Turns a small motor's rotation into the 1.4 mm stroke of a diaphragm pump. Distances are from the motor's front face, along its shaft.

- Shaft: 2 mm across, plain, ends at 6.5 mm.
- A mounting wall fills the first 2 mm.
- Two M2 screws hold the motor to this wall, 5 mm to either side of the shaft's axis. Their heads are 4 mm across and reach to 3.6 mm.
- Ball bearing: 3 × 7 × 3 mm, centred at 10 mm, its inner ring 4.3 mm across; bonded on.
- The connecting rod round the bearing begins at 7.75 mm. On this side it has a 5.8 mm hole, concentric with the bearing.
- It must be possible to fix the part to the shaft after the motor is in place, and to take it off again.
- 5 N across the bearing, 5,000 rpm, 4.6 mN m at the motor's peak.
- 200 pumps a year.

A 1.4 mm stroke needs 0.7 mm of throw. That is so little that hub and crank pin fit in one bar: I turn the hub, then the pin in jaws bored off centre. Brass C360 cuts well and takes a small thread.

The hub is 5.5 mm across and runs from 2.5 to 7.5 mm, with 0.5 mm to the wall, and 0.25 mm each to the rod and to the motor screws' heads. Its bore fits the 4 mm of shaft that reach into it. An M2 set screw from the side holds it; it sits at 4.7 mm, just beyond those heads. The 1.75 mm wall gives that screw about four turns, and it can be undone.

Next comes a 4 mm shoulder, 1 mm long. It passes through the rod's 5.8 mm hole and touches only the bearing's inner ring. At 0.7 mm off centre it still lies within the hub's outline.

The pin is 2.97 mm across and 3 mm long, with room for the film of retaining compound.

The model, in CadQuery:

```python
"""Eccentric. z runs along the shaft, away from the motor; z = 0 is the hub's end, 2.5 mm from the motor's front face."""

import cadquery as cq

HEAD_L = 20
MOTOR_WALL = 2
THROW = 0.7
MOTOR_SHAFT_D = 2
MOTOR_SHAFT_L = 6.5
HUB_D, HUB_L, HUB_GAP, CRANK_SHOULDER_D = 5.5, 5, 0.5, 4
BEARING_ID = 3
BEARING_W = 3
BOND_PLAY = 0.03  # both rings of the bearing are set in retaining compound

CRANK_SEAT = HEAD_L / 2 - MOTOR_WALL - HUB_GAP - BEARING_W / 2
HUB_SCREW_Z, HUB_DRILL, HUB_BORE_L = 2.2, MOTOR_SHAFT_D - 0.1, MOTOR_SHAFT_L - MOTOR_WALL - HUB_GAP + 0.2

crank_pin = (
    cq.Workplane("XY", origin=(0, THROW, HUB_L))
    .circle(CRANK_SHOULDER_D / 2)
    .extrude(CRANK_SEAT - HUB_L)
    .faces(">Z")
    .workplane()
    .circle((BEARING_ID - BOND_PLAY) / 2)
    .extrude(BEARING_W)
    .faces(">Z")
    .edges()
    .chamfer(0.2)
)

eccentric = (
    cq.Workplane("XY")
    .circle(HUB_D / 2)
    .extrude(HUB_L)
    .union(crank_pin)
    .cut(cq.Workplane("XY").circle(MOTOR_SHAFT_D / 2).extrude(HUB_BORE_L))
    .cut(cq.Workplane("XY").circle(HUB_DRILL / 2).extrude(HUB_BORE_L + 0.6))
    .cut(cq.Workplane("XZ", origin=(0, 0, HUB_SCREW_Z)).circle(2 / 2).extrude(-HUB_D))
)

result = eccentric
```
